Design the hanger that joins a twin-wheel carrier to the steered plate above it. Two hangers face each other, and the carrier rocks ±4° between them on stub pins.

Datum: the pin's axis.

- Underside of the steel steering plate: 145 mm above
- Pin: 50 mm body; 90 mm flange on the outer face, held by three M8 screws on a 72 mm circle
- An encoder bracket on the outer face: two M8 screws, 46 mm either side, 108 mm up
- A cable bush of 20 mm passes through 100 mm up, on the centre line
- Load per hanger: up to 30 kN upward on the pin, 16 mm inside this part's inner face, and 7 kN outward along the pin when the wheels drive at their peak
- Wheel-well dirt; 240 a year, in a shop that welds and has a small mill

The upward 30 kN presses on a 50 mm bore in 25 mm of plate with only 24 MPa. Bending matters more. That load acts 28.5 mm from the plate's middle, which is 0.86 kN·m, and at the upper flange screws 62 mm of metal is left: some 133 MPa. The 7 kN bends the other way; alone it gives 7 kN × 145 mm on a section 160 × 25 at the top, or 61 MPa. So the plate is 25 thick and widens upward to 160 where it is welded.

Around the pin it is round, with a radius of 52, which leaves 27 mm of metal beside the bore and covers the 90 mm flange.

I laser-cut it from S355, then bore and tap it as a loose plate. Both hangers of a pair are welded on one mandrel, which keeps their bores in line. The holes near the seam are drilled after welding. One drawing serves both sides.

The model, in build123d:

```python
"""Rocker lug."""

import math
from build123d import *

TYRE_D = 300
AXLE_Z = TYRE_D / 2
ROCKER_PIN = (50, 90, 72)
LUG_T = 25
LUG_TOP = 160
LUG_R = 52
LUG_CABLE_Z = 250
BRACKET_SCREW = (46, 258)
TURN_Z = 295
LUG_HOLE = 20
CUT = Mode.SUBTRACT
BOTH = (-1, 1)


def ring(pcd, count, start=0):
    """Points evenly spaced on a circle."""
    return [polar(pcd / 2, start + 360 * k / count) for k in range(count)]


def polar(r, angle):
    return r * math.cos(math.radians(angle)), r * math.sin(math.radians(angle))


def boss(d, z0, z1, at=((0, 0),), plane=Plane.XY, mode=Mode.ADD):
    """Cylinders from z0 to z1 above a plane."""
    with Locations(*[plane.location * Pos(x, y, (z0 + z1) / 2) for x, y in at]):
        Cylinder(d / 2, abs(z1 - z0), mode=mode)


def bore(d, z0, z1, at=((0, 0),), plane=Plane.XY):
    boss(d, z0, z1, at, plane, CUT)


def bored_seat(d, thickness):
    """A bored seat on a plate's origin, with its lead-in."""
    with Locations((0, 0, thickness)):
        CounterSinkHole(d / 2, d / 2 + 1, counter_sink_angle=90)


def pin_screws(size):
    return ring(size[2], 3, -90)


def lug(top, height, radius):
    """A lug that hangs from a face, round about its pin."""
    with BuildSketch() as sketch:
        with BuildLine():
            lean = math.degrees(math.atan2(height, top / 2) - math.acos(radius / math.hypot(top / 2, height)))
            Polyline(polar(radius, lean), (top / 2, height), (-top / 2, height), polar(radius, 180 - lean))
            ThreePointArc(polar(radius, 180 - lean), (0, -radius), polar(radius, lean))
        make_face()
    return sketch.sketch


def bracket_screws():
    return [(side * BRACKET_SCREW[0], BRACKET_SCREW[1] - AXLE_Z) for side in BOTH]


with BuildPart() as plate:
    extrude(lug(LUG_TOP, TURN_Z - AXLE_Z, LUG_R), amount=LUG_T, dir=(0, 0, 1))
    bored_seat(ROCKER_PIN[0], LUG_T)
    bore(LUG_HOLE, 0, LUG_T, [(0, LUG_CABLE_Z - AXLE_Z)])
    bore(8, 0, LUG_T, pin_screws(ROCKER_PIN) + bracket_screws())

result = plate.part
```
